This small gear takes 30 N m from a gearbox and turns a ring round a spindle's nose to an exact angle, reversing often. The gearbox shaft points down from a 30 mm shoulder, is 22 mm across and 36 long, and has a 6 x 6 x 28 key from 4 to 32 below the shoulder and an M8 thread in its end for a 28 mm washer. The mating gear has 92 teeth of module 2 at 20 degrees, lies from 20 to 36 below the shoulder and has its axis 133 mm away; a cover with a 50 mm hole round the shaft ends 6 below the shoulder.

Centre distance and module leave no choice of teeth: 133 - 92 = 41, and 86 mm over the tips. The teeth are 18 wide against the mating 16, so 1 mm of misplacement either way loses no contact. Each is 0.04 thinner than nominal for backlash.

At 30 N m the tooth force is 30 / 0.041 = 730 N, about 60 MPa at the root. 42CrMo4, hobbed and then nitrided, is chosen for wear under constant reversing, not for strength.

A 40 mm hub runs up through the cover's hole to the shoulder. It gives the key its full length, at about 50 MPa on the key's flank, and leaves 6.2 mm of wall over the keyway. The whole is 37 long, 1 mm more than the shaft, so the washer clamps the pinion against the shoulder and not the shaft's end.

CAD program (CadQuery, mm):

```python
"""Pinion, the way up it is fitted: the gearbox shaft's shoulder is at z = 82, and the shaft points down from it."""

import cadquery as cq
from math import acos, cos, degrees, pi, radians, sin, tan

EDGE = 0.5  # break on turned edges


def polar(r, angle):
    return (r * cos(radians(angle)), r * sin(radians(angle)))


MODULE = 2
PINION_TEETH = 41
BACKLASH = 0.08
GEAR_Z = 46
GEAR_TOP = 62
OUTPUT_D = 22
OUTPUT_TOP = 82
KEY = (6, 28)
KEYWAY_R = OUTPUT_D / 2 + 2.8


def cut_teeth(body, teeth):
    """Cuts involute teeth of 20 degrees into the body, the first tooth on +x."""
    pitch_r, pressure = MODULE * teeth / 2, radians(20)

    def half_gap(r):
        roll = acos(min(1, pitch_r * cos(pressure) / r))
        return degrees((pi * MODULE + BACKLASH) / 4 / pitch_r - tan(pressure) + pressure + tan(roll) - roll)

    left, right = (
        [polar(pitch_r + h * MODULE, s * half_gap(pitch_r + h * MODULE)) for h in (-1.25, 0, 1.1)]
        for s in (1, -1)
    )
    gap = (
        cq.Workplane("XY", origin=(0, 0, GEAR_Z - 1.5))
        .moveTo(*left[0])
        .threePointArc(left[1], left[2])
        .lineTo(*right[2])
        .threePointArc(right[1], right[0])
        .close()
        .extrude(GEAR_TOP - GEAR_Z + 3)
        .val()
    )
    gaps = (
        cq.Workplane("XY")
        .polarArray(0, 180 / teeth, 360, teeth)
        .eachpoint(lambda loc: gap.moved(loc))
    )
    return body.cut(gaps)


pinion = (
    cq.Workplane("XY", origin=(0, 0, GEAR_Z - 1))
    .circle(MODULE * (PINION_TEETH + 2) / 2)
    .extrude(GEAR_TOP - GEAR_Z + 2)
    .edges("%CIRCLE")
    .chamfer(EDGE)
    .faces(">Z")
    .workplane()
    .circle(40 / 2)
    .extrude(OUTPUT_TOP - GEAR_TOP - 1)
    .faces(">Z")
    .edges()
    .chamfer(EDGE)
    .faces(">Z")
    .workplane()
    .hole(OUTPUT_D)
    .edges(cq.selectors.RadiusNthSelector(0))
    .chamfer(EDGE)
)
keyway = cq.Workplane("XY").box(KEYWAY_R, KEY[0], 2 * OUTPUT_TOP + 2, centered=(False, True, True))  # DIN 6885
pinion = cut_teeth(pinion.cut(keyway), PINION_TEETH)

result = pinion
```
